- Joins two shear blades. One turns on it; the other is locked to it.
- Datum: Z 0, where the blades meet.
- Turning blade: 4 mm bore, Z −1.5 to 0; below it a 9.2 mm recess with a nylon washer, 8 × 4.3 × 0.5 mm.
- Locked blade: 3.2 mm square hole, Z 0 to 0.9.
- Above: disc springs with a 4.2 mm bore, then a 0.3 mm click plate. The plate has a 3.2 mm square hole with its corners cut to a 4.1 mm circle. Its underside moves between Z 1.30 and 1.80 and must stay keyed.
- Dial nut: M3 × 0.35, threaded from Z 2.98 to 5.40. Its mouth is 4.2 mm wide from Z 1.96 to 2.76, then narrows to the thread. All of this sits 0.36 mm lower when fully tightened.
- Washer and faces wear; the clamping must still reach the blades.
- Loads: 39 N clamping, 224 N sideways on the turning blade.
- Wet, oiled daily; 4,000 a year.

The screw must pull on the blades and never clamp itself against the locked one. Its round shank therefore stops at Z −0.3, which leaves 0.3 mm for wear. The washer may lose only 0.2 mm of that: the 4.2 mm pilot, which ends at Z −1.7, then lands on the turning blade around its bore, and steel rubs on steel. Renew the washer before it is down to 0.3 mm.

That leaves 1.2 mm of journal in the bore. Ground to 3.97 mm, it has 0.03 mm of play and carries 224 / (3.97 × 1.2) = 47 MPa. 420 stainless, turned from bar and hardened after the square is milled, suits this and the wet.

The 3.15 mm square runs up to Z 2.3. At its highest the click plate is still 0.5 mm down on it, more than its own thickness. The square's corners are rounded to the shank's diameter and guide the springs. The fully tightened dial clears them by 0.14 mm; with more wear than that, it stops on the square before the springs lie flat. At 0.3 mm of wear they are 0.16 mm short of flat and still press the blades with about 35 N.

The thread follows a 0.9 mm relief and ends at Z 4.5, which is 0.54 mm short of the dial's last thread when fully tightened. Under the blades, a 9 mm head with a 4.2 mm pilot centres the washer.

The part in CadQuery (millimetres):

```python
"""Pivot screw."""

import cadquery as cq

PLAIN = {"floor": 1.5}  # the turning blade's thickness at its recess
BORE_D = 4
PLAY = 0.03
SQUARE = 3.15
HEAD_D, HEAD_H, PILOT_D, PILOT_H = 9, 1.2, 4.2, 0.3  # the pilot centres the washer
SHANK_END = -0.3  # the shoulder stays clear of the locked blade as the washer and the blades' faces wear
SQUARE_END = 2.3  # the square keys the locked blade and the click plate, and its corners guide the disc springs
SCREW_END = 4.5  # the tip stays in the dial's full thread until the discs lie flat
SCREW_M = 3
RELIEF_W = 0.9
RELIEF_DEPTH = 0.25
NYLON_T = 0.5
HEAD_Z = -PLAIN["floor"] - NYLON_T


def thread_end(d, start, end):
    """Half outline of a threaded end, from its shoulder: relief, thread, chamfer."""
    way, r, core = (1 if end > start else -1), d / 2, d / 2 - RELIEF_DEPTH
    return [(core, start), (core, start + way * RELIEF_W), (r, start + way * RELIEF_W), (r, end - way * RELIEF_DEPTH), (core, end), (0, end)]


shank = (BORE_D - PLAY) / 2
screw = (
    cq.Workplane("XZ")
    .polyline([(0, HEAD_Z - HEAD_H), (HEAD_D / 2, HEAD_Z - HEAD_H), (HEAD_D / 2, HEAD_Z), (PILOT_D / 2, HEAD_Z),
               (PILOT_D / 2, HEAD_Z + PILOT_H), (shank, HEAD_Z + PILOT_H), (shank, SQUARE_END),
               *thread_end(SCREW_M, SQUARE_END, SCREW_END)])
    .close()
    .revolve(360, (0, 0, 0), (0, 1, 0))
    .faces("<Z").edges().chamfer(HEAD_H / 4)
)
around_square = (
    cq.Workplane("XY", origin=(0, 0, SHANK_END))
    .circle(BORE_D)
    .rect(SQUARE, SQUARE)
    .extrude(SCREW_END)
)

result = screw.cut(around_square)
```
